Your part insulates one long side of a field coil from the steel pole that it is wound on, in the rotor of an 80 kW alternator.

Work from the shaft's axis and the pole's centre line. The pole's flank stands 45 mm from the centre line and runs from 54 to 106 mm out. There the shoe begins, whose underside reaches 73 mm from the centre line. Pole and end plates together are 286 mm long. The coil is wound in place: its copper starts 57 mm out, fills the corner up to the shoe and is 32 mm deep. Other parts insulate the pole's ends and carry the ends of the coil.

Spin throws the coil against the shoe. It weighs about 6 kg with its centre 86 mm out, and the overspeed trip is at 2,250 rpm (236 rad/s). The coil gets hot and is varnished. Space given to insulation is lost to copper.

Every rotor has four poles with two sides each, so the yearly number is 4,800.

The paper must insulate and also carry the coil's outward pull, at most 6 × 0.086 × 236² = 28,700 N at the trip. Spread over the two undersides of the shoe, about 14,800 mm², it is 2 N/mm². Aramid paper takes that while hot, and 0.5 mm costs little winding space.

The liner is an angle made from one strip with a single crease. Two separate strips would leave a seam in the corner under the shoe, between the coil and the steel.

The flank starts 55 mm out, 2 mm below the copper and 1 mm clear of the pole's root. The other leg ends 76 mm from the centre line, 3 mm past the shoe's steel edge, so the overhanging copper does not bear on that edge. The length is the full 286 mm.

The blank is a rectangle. A steel rule die cuts 4,800 a year cheaply and cleanly.

The model, in build123d:

```python
"""Pole liner."""

import math
from build123d import *

CORE_X = (-520, -240)
POLE_W = 90
SHOE_R = 106
COIL_FOOT = 57
COIL_BUILD = 32
POLE_LINER_T = 0.5
DAMPER_T = 3
WAYS = {"x": Vector(1, 0, 0), "y": Vector(0, 1, 0), "z": Vector(0, 0, 1)}
X, Y, Z = WAYS.values()


def about(middle, size):
    return (middle - size / 2, middle + size / 2)


def grown(span, by):
    return (span[0] - by, span[1] + by)


def outline(points):
    corners = []
    for before, here, after in zip([points[-1], *points], points, [*points[1:], points[0]]):
        at, radius = Vector(*here[:2]), here[2] if len(here) > 2 else 0
        if radius:
            back, on = ((Vector(*p[:2]) - at).normalized() for p in (before, after))
            half = math.radians(back.get_angle(on)) / 2
            corners.append((at + back * (radius / math.tan(half)), at + (back + on).normalized() * (radius / math.sin(half) - radius), at + on * (radius / math.tan(half))))
        else:
            corners.append((at,))
    with BuildSketch() as sketch:
        with BuildLine():
            for corner, following in zip(corners, [*corners[1:], corners[0]]):
                if len(corner) == 3:
                    ThreePointArc(*corner)
                if (corner[-1] - following[0]).length > 1e-6:
                    Line(corner[-1], following[0])
        make_face()
    return sketch.sketch


def strip(points, t, radius):
    """The section of bent sheet from its middle line, with inside radii."""
    spots = [Vector(*p[:2]) for p in points]
    runs = [(b - a).normalized() for a, b in zip(spots, spots[1:])]
    faces = {1: [], -1: []}
    for point, at, before, after in zip(points, spots, [runs[0], *runs], [*runs, runs[-1]]):
        turn, inside = before.cross(after).Z, point[2] if len(point) > 2 else radius
        shift = Z.cross(before + after) * (t / 2 / (1 + before.dot(after)))
        for side, face in faces.items():
            corner = at + shift * side
            face.append((corner.X, corner.Y, 0 if abs(turn) < 1e-9 else inside + t * (turn * side < 0)))
    return outline(faces[-1] + faces[1][::-1])


def prism(sketch, axis, span, mode=Mode.ADD):
    plane, way = ({"x": Plane.YZ, "y": Plane.XZ, "z": Plane.XY}[axis], WAYS[axis]) if isinstance(axis, str) else (axis, axis.z_dir)
    extrude(sketch.moved(Pos(way * min(span)) * plane.location), amount=max(span) - min(span), dir=way, mode=mode)


def fold(points, axis, span, t, radius=None):
    prism(strip(points, t, radius or t), axis, span)


POLE_X = grown(CORE_X, DAMPER_T)

flank, top = (POLE_W + POLE_LINER_T) / 2, SHOE_R - POLE_LINER_T / 2
with BuildPart() as part:
    fold([(flank, COIL_FOOT - 2), (flank, top), (flank + COIL_BUILD - 1, top)], "x", about(0, POLE_X[1] - POLE_X[0]), POLE_LINER_T)

result = part.part
```
